- Holds the air controls of a gun washer in the corner of a steel post, and passes the lid switch's air signal on to the start valve.
- Post: 40 x 40 x 3 mm angle, root radius about 5 mm. An M8 bolt comes through its side flange, 15 mm from the front flange's inner face. The post is painted, but bare under the bolt's washer.
- Inlet tee: male R1/4, pointing forward, level with the bolt and 11 mm from the side flange. It is only held here; its air must go no further. Its seat is 40 mm behind the front flange.
- Start valve: on a G1/8 nipple 7 mm above the bolt's level, 40 mm from the side flange.
- Signal tube: G1/8 fitting, from below.
- 7 bar; about 10 N of hanging weight, plus tugs on the hose. It must earth the controls to the post.
- 1,000 a year.

The post's inside corner can do half the work. A rectangular block bears on both flanges, so a single bolt holds it and it can't turn when the hose is tugged. I saw it from 40 x 30 mm aluminium bar, 40 mm long, with a 5 mm chamfer on one edge to clear the angle's root.

The M8 thread is 13 mm deep in the side face. The tee's G1/4 port in the rear face is blind, so supply air stops there. The signal path is separate: a G1/8 port below and another on the left, joined inside by two 4 mm drillings that cross. Each hole is drilled straight from a face, so one jig does them all.

Aluminium is light and machines fast, but anodising insulates. The threads are plugged during anodising and stay bare, and the earth runs through them and the bolt to the post.

The part in OpenSCAD (millimetres):

```openscad
/*
Inlet adapter.

The origin is on the bolt's axis, 20 mm in from the side flange: X points to that flange, Y to the rear, Z up.
STAND_W is the whole stand's width, and AIR_X the tee's distance from the stand's middle.
*/

$fn = 96;

M8 = 8;
G18 = 9.73;
G14 = 13.16;
STAND_W = 510;
ANGLE_T = 3;
AIR_X = 241;
BAR = [40, 30];  // earthed through the adapter's bolt: its washer's seat on the post and the threads of adapter and start valve are bare
ADAPTER_X = STAND_W / 2 - ANGLE_T - BAR[0] / 2;
ADAPTER_Y = [-15, 25];
ADAPTER_CHAMFER = 5;  // clears the root radius of the rolled angle
SIGNAL_IN = [-4, 0, -BAR[1] / 2];
SIGNAL_OUT = [-BAR[0] / 2, 0, 7];
// at, along, d, depth, thread, deep
ADAPTER_BORES = [
    [[BAR[0] / 2, 0, 0], [-1, 0, 0], 6.8, 15.5, M8, 13],
    [[AIR_X - ADAPTER_X, ADAPTER_Y[1], 0], [0, -1, 0], 11.8, 14, G14, 11],
    [SIGNAL_OUT, [1, 0, 0], 8.8, 10, G18, 8],
    [SIGNAL_OUT, [1, 0, 0], 4, 16, undef, 0],
    [SIGNAL_IN, [0, 0, 1], 8.8, 10, G18, 8],
    [SIGNAL_IN, [0, 0, 1], 4, 24, undef, 0],
];
EPS = 0.01;

module drill(at, along, d, depth, thread, deep) {
    mouth = thread
        ? [[thread / 2, -EPS], [thread / 2, deep], [d / 2, deep]]
        : [[d / 2, -EPS]];
    outline = concat(
        [[0, -EPS]],
        mouth,
        [[d / 2, depth], [0, depth + d / 2 / tan(59)]]
    );
    translate(at)
        rotate([0, acos(along[2]), atan2(along[1], along[0])])
            rotate_extrude()
                polygon(outline);
}

module blank() {
    x = BAR[0] / 2;
    linear_extrude(height = BAR[1], center = true)
        polygon([
            [-x, ADAPTER_Y[0]],
            [x - ADAPTER_CHAMFER, ADAPTER_Y[0]],
            [x, ADAPTER_Y[0] + ADAPTER_CHAMFER],
            [x, ADAPTER_Y[1]],
            [-x, ADAPTER_Y[1]],
        ]);
}

module adapter() {
    difference() {
        blank();
        for (bore = ADAPTER_BORES)
            drill(bore[0], bore[1], bore[2], bore[3], bore[4], bore[5]);
    }
}

adapter();
```
